Between a servo motor's stator housing and its brake stands a shield that holds the shaft's rear bearing. This bearing fixes the shaft lengthwise in both directions.

Measure from the housing's end face, rearward. The housing has a bore of 156 in front of zero. The bearing is 30 × 62 × 16 and lies from 2 to 18; it goes in from the front, before the shaft. At 25 the brake's sleeve begins, also with a bore of 156. The brake sits at 27: 128 across, three M6 on a circle of 112, holding 72 N m. All the bodies are octagons of 176 across flats, clamped by four M6 tie bolts on 172.

Three phase leads of 3 mm, and a thin sensor lead beside them, must pass from the coils to the sleeve, outside the brake. We build 600 a year.

Bearing seat, brake pilot and housing spigot all have to share one axis, so the shield is milled from 6061-T6.

The bearing enters from the front and stops against a lip, left by a shaft way of 54. A circlip in a groove of 65 closes the other side. Together they hold the bearing both ways, and the circlip can be fitted before the motor is closed. Behind the bearing 9 mm of metal remain up to the brake's face.

The front spigot has only 0.02 of play in the housing, since it decides where the shaft runs. The rear one merely places the sleeve and gets 0.10.

A pilot 3 deep centres the brake. Its screws share 72 / (3 × 0.056) = 429 N each. The leads pass through two holes of 10 on a radius of 71, midway between the brake's edge and the sleeve's bore. The tie bolts have plain holes of 6.6.

CAD program (FreeCAD, mm):

```python
"""Large rear shield. z = 0 is the motor's mounting face, and +z points rearward; the housing's end face, from which the brief measures, lies at z = 310."""

import math
import FreeCAD as App
import Part
from FreeCAD import Vector

PLAY = 0.04  # the brake's clearance in its pilot, added to the bore
TRUE_FIT = 0.02  # H7/h6: the pilots that centre a motor's shaft on its reducer, which allows 0.03 in all; each is gauged in the machine and recut to size
LEAD = 1  # lead-in of seats and spigots
DRILL_POINT = 140
COARSE = {3: 0.5, 4: 0.7, 5: 0.8, 6: 1, 8: 1.25, 10: 1.5, 12: 1.75, 16: 2}
CLEAR = {3: 3.4, 4: 4.5, 5: 5.5, 6: 6.6, 8: 9, 10: 11, 12: 13.5, 16: 17.5}

CORNER_RADIUS = 8
FLATS = 176
FRONT, HOUSING, REAR = 40, 270, 25
SPIGOT = 5
BORE = 156
TIE_AT, TIE = 86, 6
REAR_BEARING = (30, 62, 16)
BRAKE, BRAKE_PCD, BRAKE_SCREW = 128, 112, 6
CIRCLIP = (2, 5.5, 65, 2.15, 7)
LEAD_HOLE = 10
BRAKE_PILOT = 3
PROTECTOR_ANGLE = 16


def play(d):
    """A spigot's clearance. It comes off the spigot."""
    return round(0.06 + d / 4000, 2)


def polar(r, angle):
    return r * math.cos(math.radians(angle)), r * math.sin(math.radians(angle))


def circle_of(d, count, first=0.0):
    return [polar(d / 2, first + 360 * k / count) for k in range(count)]


def point_of(d):
    return d / 2 / math.tan(math.radians(DRILL_POINT / 2))


def cylinder(d, z0, z1, x=0, y=0):
    return Part.makeCylinder(d / 2, z1 - z0, Vector(x, y, z0))


def spigot(d, z0, z1, fit=TRUE_FIT):
    """A pilot from z0 to z1, with its clearance and a lead-in at z1."""
    r = (d - fit) / 2
    if z1 > z0:
        straight = Part.makeCylinder(r, z1 - z0 - LEAD, Vector(0, 0, z0))
        tip = Part.makeCone(r, r - LEAD, LEAD, Vector(0, 0, z1 - LEAD))
    else:
        straight = Part.makeCylinder(r, z0 - z1 - LEAD, Vector(0, 0, z1 + LEAD))
        tip = Part.makeCone(r - LEAD, r, LEAD, Vector(0, 0, z1))
    return straight.fuse(tip)


def tapped(x, y, z, d, depth):
    """A blind tapped hole down from z, with its tap drill."""
    core, deep = d - COARSE[d], depth + 2 * COARSE[d]
    point = point_of(core)
    return [cylinder(d, z - depth, z + 0.5, x, y),
            cylinder(core, z - deep, z, x, y),
            Part.makeCone(0, core / 2, point, Vector(x, y, z - deep - point))]


# Where each part of the motor begins
rear = FRONT + HOUSING
rear_bearing = rear - SPIGOT + CIRCLIP[4]
sleeve = rear + REAR
brake = sleeve + SPIGOT - BRAKE_PILOT
bottom, top = rear - SPIGOT, sleeve + SPIGOT
floor = rear_bearing + REAR_BEARING[2]

octagon = [Vector(x, y, rear) for x, y in circle_of(FLATS / math.cos(math.pi / 8), 8, 22.5)]
plate = Part.Face(Part.makePolygon(octagon + octagon[:1])).extrude(Vector(0, 0, REAR))
plate = plate.makeFillet(CORNER_RADIUS, [e for e in plate.Edges if e.BoundBox.ZLength > REAR / 2])

shield = plate.multiFuse([spigot(BORE, rear, bottom),
                          spigot(BORE, sleeve, top, play(BORE))]).removeSplitter()

# bearing H7
bearing_r = REAR_BEARING[1] / 2
cuts = [cylinder(REAR_BEARING[1], bottom - 1, floor),
        Part.makeCone(bearing_r + LEAD, bearing_r, LEAD, Vector(0, 0, bottom))]

# groove of the circlip
cuts.append(cylinder(CIRCLIP[2], rear_bearing - CIRCLIP[3], rear_bearing))

# way for the shaft
cuts.append(cylinder(REAR_BEARING[1] - 8, floor - 1, brake + 1))

# pilot of the brake
pilot_r = (BRAKE + PLAY) / 2
cuts += [cylinder(BRAKE + PLAY, brake, top + 1),
         Part.makeCone(pilot_r, pilot_r + LEAD, LEAD, Vector(0, 0, top - LEAD))]

# tie bolts
cuts += [cylinder(CLEAR[TIE], rear - 1, sleeve + 1, x, y) for x, y in circle_of(2 * TIE_AT, 4, 22.5)]

# leads: the ways of the three phases, and of the thermal protector's pair
for angle in (0, PROTECTOR_ANGLE):
    x, y = polar((BORE + BRAKE) / 4, angle)
    cuts.append(cylinder(LEAD_HOLE, bottom - 1, top + 1, x, y))

# brake screws
for x, y in circle_of(BRAKE_PCD, 3, 90):
    cuts += tapped(x, y, brake, BRAKE_SCREW, 13)

for tool in cuts:
    shield = shield.cut(tool)

result = shield.removeSplitter()
Part.show(result)
```
